In a 60:1 strain wave gearbox, this toothed cup is bent oval from inside, meshes with a fixed ring gear at two opposite places, and turns the output flange. Heights are in mm from the flange face.

- Flange and clamping plate: the plate lies inside the cup, touches over 22.8 diameter and has a 10.99 spigot that centres cup and flange. Six M4 screws on 17, from 30°; four 2 mm pins on 15, at 60°, 120°, 240° and 300°.
- Oval bearing: 33.9 outside when round, 6.1 wide, centred at 20.5; it pushes out 0.25 on the long axis.
- Ring gear: iron, 122 teeth, module 0.3, from 17.5 to 23.5; tips on 35.65, roots on 36.7.
- Room: a 38 bore round the barrel, 36.8 from 15.5 to 17.5.
- Torque: 7.8 N m steady, 28 peak. The oval turns at 3,000 rpm.
- Runs in grease; 1,500 a year.

Two flexings per input turn make 360,000 an hour, so the cup must live below its endurance limit. It is 42CrMo4, hardened and tempered before cutting and peened last.

A ratio of 60 with two teeth of difference gives 120 teeth. The barrel wall is 0.2 mm: thin enough to bend easily, and at 28 N m it sees 28,000/(2π × 17.05² × 0.2) = 77 MPa of shear. The diaphragm is 0.4 mm at the boss and tapers to 0.2 mm at 29 mm diameter, where shear peaks at 106 MPa.

The cup flares as it bends, more at the mouth than farther in. The flanks sink 0.025 mm toward the mouth and the tips fall 0.07 mm toward the inner end, so the full 6 mm face can bear.

So thin a wall cannot resist a tool. The cup is bored while still thick, then slid onto an arbor that fills the bore, thinned from the mouth inward, and hobbed on the same arbor, last before peening. A small cone in the mouth leads the oval bearing in.

The model, in build123d:

```python
"""Flexspline. The toothed cup, drawn round as it is made; the wave generator springs it oval. Origin: the boss's face"""

import math
from build123d import *

EDGE = 0.3  # broken edges and lead-ins
SEAM = 0.2  # chamfer at seams and on small edges
CLEARANCE = {3: 3.4, 4: 4.5}
PIN_D = 2
COVER_AT = 31
OUTPUT_BORE = 11
CUP_AT = 13.5
RATIO, MODULE = 60, 0.3
PRESSURE_ANGLE, SHIFT, FACE_WIDTH = 25, -1, 6
CUP_TEETH = 2 * RATIO
CUP_MESH_D = MODULE * (CUP_TEETH + 2 * SHIFT)
CUP_TIP_D, CUP_ROOT_D, ROOT_ROUND = 35.9, CUP_MESH_D - 2.5 * MODULE, 0.06  # ROOT_ROUND: height of the arc that closes each gap
LEAD_RELIEF, TIP_RELIEF = 0.025, 0.07  # on the radius
CUP_BORE, CUP_WALL, CUP_CORNER, TOOTH_RAMP = 33.9, 0.2, 0.6, 1
CUP_LEAD, CUP_LEAD_LENGTH = 0.2, 0.5  # cone in the cup's mouth
DIAPHRAGM, WEB_D = 0.4, 29
CUP_LENGTH = COVER_AT + FACE_WIDTH - CUP_AT
BOSS_D, BOSS_THICK, BOSS_FILLET = 23, 2.4, 0.8
CUP_CIRCLE = 17
CUP_SCREWS = 6
CUP_SCREW_ANGLE = 180 / CUP_SCREWS
CUP_PIN_CIRCLE, CUP_PIN_ANGLES = 15, (60, 120, 240, 300)


def polar(diameter, angle):
    return diameter / 2 * math.cos(math.radians(angle)), diameter / 2 * math.sin(math.radians(angle))


def bolt_circle(diameter, count, start=0):
    return [polar(diameter, start + 360 * k / count) for k in range(count)]


CUP_SPOTS = bolt_circle(CUP_CIRCLE, CUP_SCREWS, CUP_SCREW_ANGLE)
CUP_PIN_SPOTS = [polar(CUP_PIN_CIRCLE, angle) for angle in CUP_PIN_ANGLES]


def half_section(*corners):
    """Half the section of a round piece, from corners (diameter, z) or (diameter, z, chamfer)."""
    with BuildSketch(Plane.XZ) as section:
        Polygon(*[(d / 2, z) for d, z, *_ in corners], align=None)
        for d, z, *size in corners:
            if size:
                chamfer(section.vertices().sort_by_distance((d / 2, z, 0))[0], size[0])
    return section.sketch


def rim(part, diameter, z):
    """The circular edge of that diameter at that height."""
    return [e for e in part.edges().filter_by(GeomType.CIRCLE) if math.isclose(e.radius, diameter / 2) and abs(e.arc_center.Z - z) < 1e-6]


def cup_flank(diameter, side, relief=0):
    """A point on the involute flank of the cup's gap about +X, where the hob runs deeper by relief."""
    pressure, shift = math.radians(PRESSURE_ANGLE), SHIFT - relief / MODULE
    here = math.acos(MODULE * CUP_TEETH * math.cos(pressure) / diameter)
    half_gap = (math.pi / 2 - 2 * shift * math.tan(pressure)) / CUP_TEETH + (math.tan(here) - here) - (math.tan(pressure) - pressure)
    return polar(diameter, side * math.degrees(half_gap))


def tooth_gap(flank, open_d, mesh_d, root_d):
    """One gap about +X: two flanks, a rounded root and an open mouth."""
    foot_d = root_d + math.copysign(2 * ROOT_ROUND, open_d - root_d)
    with BuildSketch() as gap:
        with BuildLine():
            for side in (-1, 1):
                ThreePointArc([flank(d, side) for d in (foot_d, mesh_d, open_d)])
            ThreePointArc(flank(foot_d, -1), (root_d / 2, 0), flank(foot_d, 1))
            Line(flank(open_d, -1), flank(open_d, 1))
        make_face()
    return gap.sketch


def cup_gap(relief):
    return tooth_gap(lambda d, side: cup_flank(d, side, relief), CUP_TIP_D + MODULE / 5, CUP_MESH_D, CUP_ROOT_D - 2 * relief)


def hob_cut():
    """What the hob takes out between two teeth of the cup: straight to the middle of the face, then sinking to the open end."""
    sections = [Pos(0, 0, CUP_LENGTH - back) * cup_gap(relief) for back, relief in ((FACE_WIDTH + TOOTH_RAMP, 0), (FACE_WIDTH / 2, 0), (0, LEAD_RELIEF))]
    with BuildPart() as cut:
        loft(sections, ruled=True)
    return cut.part


barrel_d, band = CUP_BORE + 2 * CUP_WALL, CUP_LENGTH - FACE_WIDTH
root, corner = BOSS_THICK - DIAPHRAGM, BOSS_THICK - CUP_WALL
gap = hob_cut()
with BuildPart() as cup:
    revolve(half_section(
        (OUTPUT_BORE, 0, SEAM), (BOSS_D, 0, SEAM), (BOSS_D, root), (WEB_D, corner), (barrel_d, corner), (barrel_d, band - TOOTH_RAMP),
        (CUP_TIP_D - 2 * TIP_RELIEF, band), (CUP_TIP_D, band + FACE_WIDTH / 2), (CUP_TIP_D, CUP_LENGTH, EDGE),
        (CUP_BORE + 2 * CUP_LEAD, CUP_LENGTH), (CUP_BORE, CUP_LENGTH - CUP_LEAD_LENGTH),
        (CUP_BORE, BOSS_THICK), (OUTPUT_BORE, BOSS_THICK, EDGE)), Axis.Z)
    fillet(rim(cup, CUP_BORE, BOSS_THICK), CUP_CORNER)
    fillet(rim(cup, barrel_d, corner), CUP_CORNER + CUP_WALL)
    fillet(rim(cup, BOSS_D, root), BOSS_FILLET)
    with Locations(CUP_SPOTS):
        Hole(CLEARANCE[4] / 2)
    with Locations(CUP_PIN_SPOTS):
        Hole(PIN_D / 2)
    with PolarLocations(0, CUP_TEETH, 180 / CUP_TEETH):
        add(gap, mode=Mode.SUBTRACT)

result = cup.part
```
